Design the levelling foot for a loudspeaker stand on carpet: it has to reach the hard floor beneath.

It screws into an M8 × 1.25 hole in a 6 mm steel plate whose underside is 29 mm above the floor. A lock nut 18 mm long runs on the same thread, tight under the plate. In the normal setting the foot's full thread ends flush with the plate's top. From there the owner may run the foot 7 mm up or 2 mm down, with at least three threads left in the plate and 10 mm in the lock nut.

It is turned from above, with the stand upright, by a 4 mm hexagon key. It carries up to 120 N. Four per stand make 8,000 a year.

A pointed stud does the whole job. It is 35.8 mm long: 29 to the plate, 6 through it, and 0.8 for the end chamfer, so that full thread reaches the plate's top.

The lowest 11 mm taper to a tip 0.8 mm across; the rest is M8. Run 2 mm down, it keeps 4 mm in the plate, or 3.2 threads. Run 7 mm up, it keeps 11 mm in the lock nut.

The blunted tip carries 120 N on 0.5 mm², about 240 MPa, so I use stainless steel 420, hardened after machining.

The socket in the upper end is 4.05 mm across flats and 4 mm deep, which leaves about 0.9 mm between its corners and the thread's root. A 4.2 mm pilot goes 1 mm deeper to take the broach's chips. The stud is turned and threaded from bar.

The model, in CadQuery:

```python
"""Spike. A pointed M8 stud, turned from above with a 4 mm ISO 2936 hexagon key."""

import math

import cadquery as cq

THREAD = 8
SOCKET_PLAY = 0.05  # across the flats of a socket, over its ISO 2936 hexagon key
BASE_T = 6
POINT_L, TIP_D, SPIKE_CHAMFER, SPIKE_KEY = 11, 0.8, 0.8, 4
SOCKET_DEPTH, PILOT_D, PILOT_DEPTH = 4, 4.2, 5
CONE_L = 18
BASE_Z = POINT_L + CONE_L
FOOT_Z = BASE_Z + BASE_T
SPIKE_L = FOOT_Z + SPIKE_CHAMFER  # full thread right through the base

spike = (
    cq.Workplane("XZ")
    .polyline([(0, 0), (TIP_D / 2, 0), (THREAD / 2, POINT_L), (THREAD / 2, SPIKE_L), (0, SPIKE_L)])
    .close()
    .revolve(360, (0, 0, 0), (0, 1, 0))
    .faces(">Z")
    .edges()
    .chamfer(SPIKE_CHAMFER)
)

top = cq.Workplane("XY", origin=(0, 0, SPIKE_L))
pilot = top.circle(PILOT_D / 2).extrude(-PILOT_DEPTH)  # ends in the drill's point, drawn flat

corner_r = (SPIKE_KEY + SOCKET_PLAY) / 2 / math.cos(math.pi / 6)
corners = [
    (corner_r * math.cos(math.radians(a)), corner_r * math.sin(math.radians(a)))
    for a in range(0, 360, 60)
]
socket = (
    cq.Workplane("XY", origin=(0, 0, SPIKE_L))
    .polyline(corners)
    .close()
    .extrude(-SOCKET_DEPTH)
)

result = spike.cut(pilot).cut(socket)
```
